Wanted: the catch that keeps a gear housing from turning in a prosthetic hand, slips under overload and can be lifted by hand. Datum: its 3 mm pivot pin; x toward the housing, y toward the palm, z away from the thumb.

- Housing: hardened steel, 22 mm across, axis at (11.7, -12.6). Eight scallops of 6 mm diameter, centred 12.6 mm from that axis, 3.4 mm wide.
- It must hold 0.45 N m and let go at about 0.8 N m.
- Spring: 7 mm across, axis at x -24, foot at y -6.8, pushes toward +y. It gives 19 N at 10 mm length and 3.8 N more for each mm.
- Release pin, parallel to the pivot, at (-12.8, -3.3): 3 mm thick at rest, clear of the catch. Pushed in toward the thumb, a cone and then a 7 mm body must lift the catch out and keep it out.
- Room: 3.2 mm between spacers on the pivot. Beyond x -19.5, y from -1.3 to 6.2.
- Greased, splashes possible. 150 a year.

It is a two-armed lever: a round nose on the housing's side, a tail on the spring and an eye for the release pin between tail and pivot.

The nose has a radius of 2.95 mm and beds in the 3 mm scallop. The tail's seat at y 3.2 leaves the spring its 10 mm, so 19 N on 24 mm gives 39 N at the nose, 11.7 mm out. The scallop's edge stands at 52°. With 6° for friction the nose rides out at 39 x tan 58° x 12.6 mm = 0.8 N m.

The eye measures 7.5 mm and sits 2.1 mm off the pin's axis, so the thin pin passes with about 0.2 mm to spare. The 7 mm body pulls the eye nearly central. That turns the lever 7.8°, and 6.6° clear the scallop. A small chamfer leads the cone in.

The nose slides on hardened steel and the eye on the cone, so I mill it from 42CrMo4, 3 mm thick, and harden it to 50 HRC. The tail is 2 mm deep and keeps within its room.

The part in CadQuery (millimetres):

```python
"""Pawl."""

import math
import cadquery as cq


def sind(angle):
    return math.sin(math.radians(angle))


def cosd(angle):
    return math.cos(math.radians(angle))


def polar(centre, radius, angle):
    return centre[0] + radius * cosd(angle), centre[1] + radius * sind(angle)


LEAD_IN = 0.3
SCALLOP_D = 6
PAWL_ARM = 11.7
PAWL_THICK = 3
PAWL_BOSS = 3.2
PAWL_EYE = 3.1
PAWL_SEAT = 3.2
PAWL_TAIL = 28.5
RELEASE_ARM = 13.2
RELEASE_EYE_ANGLE = 185.5
RELEASE_EYE = 7.5
RELEASE_BOSS = 5.3


def lobes(circles):
    """The outline that a cord takes anticlockwise round circles (x, y, radius); a negative radius is a hollow, 0 a corner."""
    runs = []
    for (x0, y0, r0), (x1, y1, r1) in zip(circles, circles[1:] + circles[:1]):
        out = math.degrees(math.atan2(y1 - y0, x1 - x0) - math.asin((r1 - r0) / math.hypot(x1 - x0, y1 - y0))) - 90
        runs.append((polar((x0, y0), r0, out), polar((x1, y1), r1, out), out))
    outline = cq.Workplane("XY").moveTo(*runs[-1][1])
    for (x, y, r), (_, _, came), (leaves, goes_to, goes) in zip(circles, runs[-1:] + runs, runs):
        if r:
            sweep = (goes - came) % 360 - 360 * (r < 0)
            outline = outline.threePointArc(polar((x, y), r, came + sweep / 2), leaves)
        outline = outline.lineTo(*goes_to)
    return outline.close()


PAWL_RELEASE = polar((0, 0), RELEASE_ARM, RELEASE_EYE_ANGLE)


def pawl_plan():
    """Its nose holds the gear housing, its tail lies on the spring, and the release pin passes through its eye."""
    nose, top = SCALLOP_D / 2 - 0.05, PAWL_SEAT + 2
    return lobes([(0, 0, PAWL_BOSS), (*polar((PAWL_ARM, 0), nose + 2.35, 205), -2.3), (PAWL_ARM, 0, nose), (-22, top - 6, 6),
                  (1 - PAWL_TAIL, top - 1, 1), (-PAWL_TAIL, PAWL_SEAT, 0), (-20.3, PAWL_SEAT - 2.1, -2.1), (*PAWL_RELEASE, RELEASE_BOSS)])


result = (
    pawl_plan()
    .extrude(PAWL_THICK)
    .faces(">Z")
    .workplane(origin=(0, 0, PAWL_THICK))
    .pushPoints([(0, 0)])
    .hole(PAWL_EYE)
    .pushPoints([PAWL_RELEASE])
    .cskHole(RELEASE_EYE, RELEASE_EYE + 2 * LEAD_IN, 90)
)
```
